Please design the lower half of the round pod under each drone motor. It keeps rain and salt spray off a controller; the thrust takes another path. We need 1,800 a year.

Datum: the pod's centre on its flat seam, heights upward.

- The upper half has an outside radius of 52 and an inside radius of 50.5 at the seam.
- The arm tube, 41.275 mm in diameter, ends 52 mm from the centre. Its axis meets the seam there and rises 3° away from the pod. The upper half wraps the tube's top for 30 mm; this part wraps the underside.
- A round cover, 85 mm across and 2.28 thick, closes the bottom with its outer face at −37. A foam ring, 76 to 85 mm across and 2 mm thick when squeezed, lies on it. Posts from above hold the cover.
- A controller board, 73 mm across, goes in and out with that cover.

It is a thin closed shape with a neck, wanted by the thousand and lightly loaded, so I mould it in PA6-GF30 with 1.5 mm walls. The barrel tapers by 1° toward the bottom to leave the mould.

At the bottom a recess 85.6 mm across and 4.28 mm deep takes the cover and the squeezed foam, 2.28 + 2, so the cover ends flush. The ledge behind the foam is open to 76 mm, which lets the 73 mm board through with 1.5 mm all round.

The half neck has a bore of 41.6 mm, leaving 0.15 mm of glue on the tube, and it meets the barrel in a 4 mm blend. Its seam follows the tube's axis, so each half covers half of the tube. Four thin ribs rise 4 mm above the seam, about 0.3 mm inside the upper wall at the seam, and centre the halves while the glue sets.

CAD program (FreeCAD, mm):

```python
"""Pod bottom."""

import math
import FreeCAD as App
import Part
from FreeCAD import Vector

POD_LEAN = 3
RIB = 1.0
GLUE = 0.15
TUBE_D = 41.275
POD_R = 52
POD_WALL = 1.5
POD_BOTTOM = -37
NECK_LENGTH, NECK_CONE, NECK_R, NECK_BLEND = 30, (-33, 17), (22, 24.2), 4
CAP_R = 42.5
CAP = 2.28
CAP_OPENING_R = 38
CAP_SEAL_SET = 2
ALONG = App.Rotation(Vector(1, 0, 1), 180)  # z to x, with the seam edge of a round piece on top


def outline(points, y=0):
    """A closed polygon as a face; at y = 0 it is the half section of a round piece."""
    corners = [Vector(x, y, z) for x, z in points]
    return Part.Face(Part.makePolygon(corners + corners[:1]))


def turned(face):
    """A half section revolved about the pod's axis."""
    return face.revolve(Vector(0, 0, 0), Vector(0, 0, 1), 360)


NECK = App.Placement(Vector(-POD_R, 0, 0), App.Rotation(Vector(0, 1, 0), POD_LEAN))  # the arm's axis as the pod sees it


def pod_form(inset=0.0):
    """The barrel with its blended neck; it runs on past the seam."""
    r = POD_R - inset
    lean, low = math.radians(1), POD_BOTTOM + inset

    # half section with its bottom corner rounded
    round_r = 7 - inset
    half_angle = (math.pi / 2 + lean) / 2
    setback = round_r / math.tan(half_angle)
    corner = r + low * math.tan(lean)
    start = Vector(corner - setback, 0, low)
    middle = Vector(corner - setback + round_r * math.cos(half_angle), 0, low + round_r - round_r * math.sin(half_angle))
    end = Vector(corner + setback * math.sin(lean), 0, low + setback * math.cos(lean))
    top = Vector(r + 40 * math.tan(lean), 0, 40)
    section = Part.Wire([
        Part.makeLine(Vector(0, 0, low), start),
        Part.Arc(start, middle, end).toShape(),
        Part.makeLine(end, top),
        Part.makeLine(top, Vector(0, 0, 40)),
        Part.makeLine(Vector(0, 0, 40), Vector(0, 0, low)),
    ])
    barrel = turned(Part.Face(section))

    length = NECK_CONE[1] - NECK_CONE[0]
    if inset:
        neck = Part.makeCylinder(TUBE_D / 2 + GLUE, length)
    else:
        neck = Part.makeCone(NECK_R[0], NECK_R[1], length)
    neck.Placement = NECK * App.Placement(Vector(NECK_CONE[0], 0, 0), ALONG)
    form = barrel.fuse(neck)
    if inset:
        return form

    form = form.makeFillet(NECK_BLEND, [e for e in form.Edges if isinstance(e.Curve, Part.BSplineCurve)])
    beyond = Part.makeBox(100, 100, 20, Vector(-50, -50, -20))
    beyond.Placement = App.Placement(
        NECK.multVec(Vector(-NECK_LENGTH, 0, 0)),
        App.Rotation(Vector(0, 0, 1), Vector(1, 0, math.tan(math.radians(3.5)))),
    )
    return form.cut(beyond)


def above_pod_seam(reach=150):
    rise = (reach - POD_R) * math.tan(math.radians(POD_LEAN))
    face = outline([(-reach, rise), (-POD_R, 0), (reach, 0), (reach, reach), (-reach, reach)], -reach)
    return face.extrude(Vector(0, 2 * reach, 0))


def pod_ribs(profile, angles, draft):
    """Thin upright ribs of one side view; they thicken upward if draft is positive."""
    z0, z1 = min(z for _, z in profile), max(z for _, z in profile)
    low, high = (RIB / 2 + max(0, way * draft) * (z1 - z0) / 100 for way in (-1, 1))
    corners = [Vector(40, y, z) for y, z in [(-low, z0), (low, z0), (high, z1), (-high, z1), (-low, z0)]]
    rib = Part.Face(Part.makePolygon(corners)).extrude(Vector(15, 0, 0))
    ring = turned(outline(profile))
    return [rib.rotated(Vector(0, 0, 0), Vector(0, 0, 1), angle).common(ring) for angle in angles]


ledge, recess = POD_BOTTOM + CAP + CAP_SEAL_SET, CAP_R + 0.3
pod = pod_form()
pod = pod.cut(pod_form(POD_WALL))
pod = pod.cut(above_pod_seam())
pod = pod.fuse(turned(outline([
    (0, POD_BOTTOM + 1),
    (recess + POD_WALL + 0.2, POD_BOTTOM + 1),
    (recess + POD_WALL, ledge + POD_WALL),
    (0, ledge + POD_WALL),
])))
pod = pod.cut(turned(outline([
    (0, POD_BOTTOM),
    (recess + 0.2, POD_BOTTOM),
    (recess, ledge),
    (CAP_OPENING_R, ledge),
    (CAP_OPENING_R + 0.2, ledge + 4),
    (0, ledge + 4),
])))
tongue = [(47.2, -35.5), (49.6, -33.5), (50.8, -30), (51.2, -0.5), (50.25, -0.5), (49.7, 4), (48, 4)]
pod = pod.multiFuse(pod_ribs(tongue, (45, 135, 225, 315), -1))  # these locate the top

result = pod
Part.show(result)
```
